A teaching robot needs a load surface in two equal halves, front and rear, made as one part. The datum is the line where the halves meet, on the robot's centreline. Each half has 72 mm of length and a motor plate on one side only, with its inner face 44 mm from the centreline: the front half on the left, the rear half on the right.

Holes for M4 screws or 4 mm rivets, as distance from the joint line and to either side:
- front half: cross beam 12 and 24 mm; controller standoffs 4 and 40 mm; sensor bracket 68 and 8 mm
- rear half: cross beam 4 and 24 mm; standoffs 12 and 40 mm; cell holder 37 and 29 mm

Each half rests only on its own cross beam, which is 8 mm wide, and overhangs it. It carries 0.3 kg, and a hand may press 50 N at the far edge. Pupils mount their own parts with M4 screws on an 8 mm grid. We build 1,000 robots a year.

Because both halves are one part, the plate carries the holes for both places. It measures 87.4 x 71.8 mm, which leaves 0.3 mm to each motor plate and 0.2 mm between the halves.

All 87 holes are 4.2 mm, so one punch on a turret press makes them and no special tool is needed. Most lie on the 8 mm grid. Three pairs lie off it: the cell holder's, where the holder needs it, and two spare pairs that this robot leaves free.

The overhang sets the thickness. On the rear half, the weakest row has eleven holes and lies 52 mm from the far edge. With 50 N spread across the width, 2 mm sheet sees 50 x 51.9 / 27.5 = 94 MPa there, about half the yield of 5052-H32. In 1.5 mm it would be 168 MPa, with little left for a load on one corner. The corners are rounded to 2.5 mm, and the plate is deburred and anodised.

The part in CadQuery (millimetres):

```python
"""Deck. The origin is the middle of the underside, and +y points to the robot's rear in both places:
the joint line lies at y = 36 for the front half and at y = -36 for the rear half."""

import cadquery as cq

HOLE = 4.2  # clearance for M4
DECK_W, DECK_L, DECK_T, DECK_R = 87.4, 71.8, 2, 2.5  # 11 x 9 steps of the grid, less room for the motor plate and the next deck
HOLDER_RIVET_X, HOLDER_RIVET_Y = 29, 1  # they set the cell holder clear of the rear standoffs' corners, however these are turned
FULL_ROW = (0, 8, 16, 24, 32, 40)
DECK_ROWS = {-32: FULL_ROW, -24: (0, 20, 32, 40), -16: FULL_ROW, -8: FULL_ROW, 0: (0, 8, 16, 40), HOLDER_RIVET_Y: (HOLDER_RIVET_X,),
             8: FULL_ROW, 16: (0, 8, 16, 24, 40), 19.5: (32,), 24: (0, 24, 40), 32: FULL_ROW}
DECK_HOLES = [(x, y) for y, half in DECK_ROWS.items() for x in sorted({side * x for x in half for side in (-1, 1)})]

deck = (
    cq.Workplane("XY")
    .rect(DECK_W, DECK_L)
    .extrude(DECK_T)
    .edges("|Z")
    .fillet(DECK_R)
    .faces(">Z")
    .workplane(origin=(0, 0, DECK_T))
    .pushPoints(DECK_HOLES)
    .hole(HOLE)
)

result = deck
```
